Six M5 × 20 socket screws hold a 3 mm aluminium plate onto the end of a lamp column. A thin metal cap covers them, the underside of its flat top 10 mm above the plate. When somebody leans on the cap it must come to rest on the screw heads before it dents, yet touch nothing otherwise. This part goes under each screw head.

- Screw head: 8.5 mm diameter, 5 mm high.
- Gap between head and cap at rest: more than 0, at most 1 mm.
- Thread in the column: 18 mm deep; at least 10 mm must be engaged.
- The plate's edge is 8 mm from the screw's axis.
- Load: the screw's clamping force, about 3 kN, plus a hand's push of 100 N.
- The plate is bare and earthed; nothing here may corrode it.
- 1200 a year.

The stack sets the length: 10 mm less the 5 mm head and a 0.5 mm gap leaves 4.5 mm. The cap then gives by half a millimetre before the six heads carry it. The screw still has 20 − 3 − 4.5 = 12.5 mm in the column, inside the 18 mm thread.

A plain sleeve is enough, turned and parted off from 6061 bar. Aluminium on an aluminium plate avoids a galvanic couple, so it needs no coating; tumbling takes off the burrs.

The outside diameter is 12 mm, wider than the screw head and 2 mm inside the plate's edge. The bore is 5.5 mm, normal clearance for M5. The head bears on a ring of about 33 mm², so 3 kN presses with 91 MPa, well under the alloy's yield of about 240. The outer edges have 0.5 mm chamfers.

CAD program (FreeCAD, mm):

```python
"""Head spacer."""

import FreeCAD as App
import Part
from FreeCAD import Vector

SPACER_D = 12
HEAD_SPACER_L = 4.5  # lifts the head screws to 0.5 under the cap, which bears on them when leaned on
LEAD_IN = 0.5  # chamfer of the two outer edges
CLEAR = {3: 3.4, 4: 4.5, 5: 5.5, 6: 6.6}  # ISO 273 clearance holes


def sleeve(length):
    spacer = Part.makeCylinder(SPACER_D / 2, length)
    rims = [e for e in spacer.Edges if isinstance(e.Curve, Part.Circle)]
    spacer = spacer.makeChamfer(LEAD_IN, rims)
    hole = Part.makeCylinder(CLEAR[5] / 2, length + 2, Vector(0, 0, -1))
    return spacer.cut(hole)


def make_head_spacer():
    return sleeve(HEAD_SPACER_L)


result = make_head_spacer()
Part.show(result)
```
